A measuring machine's carriage is drawn along its beam by a belt, through a thin steel blade. This piece joins the blade's upper end to the carriage; 300 are needed a year. Take the midpoint between the blade's two end holes as datum. The holes are 44 mm apart along the travel and made for M4.

The blade's face stands 38 mm behind the carriage's flat rear wall, which is 12 mm thick, and the blade reaches 5.5 mm above the datum. On the way the piece passes an opening in a cover, 62 mm wide, from 9 mm below to 48 mm above the datum. The belt pulls along the travel with up to 130 N, about 114 mm below the datum, in both directions. Any give here shows up as lag in the drive.

The piece must be stiff above all, so I make it a solid 6061 block, 56 x 38 x 26 mm, milled in two set-ups. It leaves 3 mm to the cover's opening on each side.

The belt's pull twists the block with 130 x 114 = 14.8 N m. At the blade that is about 340 N up or down on each of two M4 screws, tapped 9 mm deep, 44 mm apart.

Two M5 screws, 38 mm apart, clamp the block to the carriage. They sit 13 mm above the datum, so that their heads clear the blade's end by about 3 mm. The lever to them is 127 mm, and each bears about 435 N from the twist, which the clamped joint holds by friction. They go right through the block, so it can be fitted from behind once the cover is on.

The part in CadQuery (millimetres):

```python
"""Link block. The origin is on the beam's axis, at the carriage's middle; x runs along the travel, y to the rear, z up.
The midpoint between the blade's end holes, on the face that meets the block, is at (0, 101, 42)."""

import math
import cadquery as cq

SIDES = (-1, 1)
BEAM_D = 70
PAD_GAP, WALL = 16, 12  # from the beam to the carriage's rear wall, and that wall's thickness
BELT_OFFSET = 31.5  # from the seat of the belt's idler pulley to the middle of the belt
COARSE = {4: 0.7}
CLEARANCE = {5: 5.5}
POINT = math.tan(math.radians(31))  # height of a 118 degree drill point over its radius


def tapped(m, depth):
    """A blind tapped hole that opens toward the rear at the origin, with the pilot drill's point at its end."""
    pitch = COARSE[m]
    r = round(m - pitch, 1) / 2
    drill_depth = depth + 3 * pitch
    return (
        cq.Workplane("XY")
        .polyline([
            (0, 0),
            (m / 2, 0),
            (m / 2, -depth),
            (r, -depth),
            (r, -drill_depth),
            (0, -drill_depth - POINT * r),
        ])
        .close()
        .revolve(360, (0, 0), (0, 1))
    )


BLADE_ROOT = 24.5
BLADE_T = 1
BLADE_REACH = 102.5
TIP_W = 56
TIP_PITCH = 44
LEG_REAR = 110
X_SHAFT = (-389, -85)  # x and z on the beam
X_IDLER_SEAT = LEG_REAR + 23
X_BELT_Y = X_IDLER_SEAT - BELT_OFFSET
SADDLE_OUT = BEAM_D / 2 + PAD_GAP + WALL
LINK_Z = X_SHAFT[1] + BLADE_ROOT + BLADE_REACH
LINK_SCREWS = [(s * 19, 13) for s in SIDES]  # x and height above LINK_Z
LINK_L = X_BELT_Y - BLADE_T / 2 - SADDLE_OUT
LINK_SIZE = (TIP_W, 26)

link = (
    cq.Workplane("XY", origin=(0, SADDLE_OUT, LINK_Z + 7))
    .box(LINK_SIZE[0], LINK_L, LINK_SIZE[1], centered=(True, False, True))
    .faces(">Y")
    .workplane(origin=(0, SADDLE_OUT + LINK_L, LINK_Z))
    .pushPoints(LINK_SCREWS)
    .hole(CLEARANCE[5])
)
for s in SIDES:
    link = link.cut(tapped(4, 9).translate((s * TIP_PITCH / 2, SADDLE_OUT + LINK_L, LINK_Z)))

result = link
```
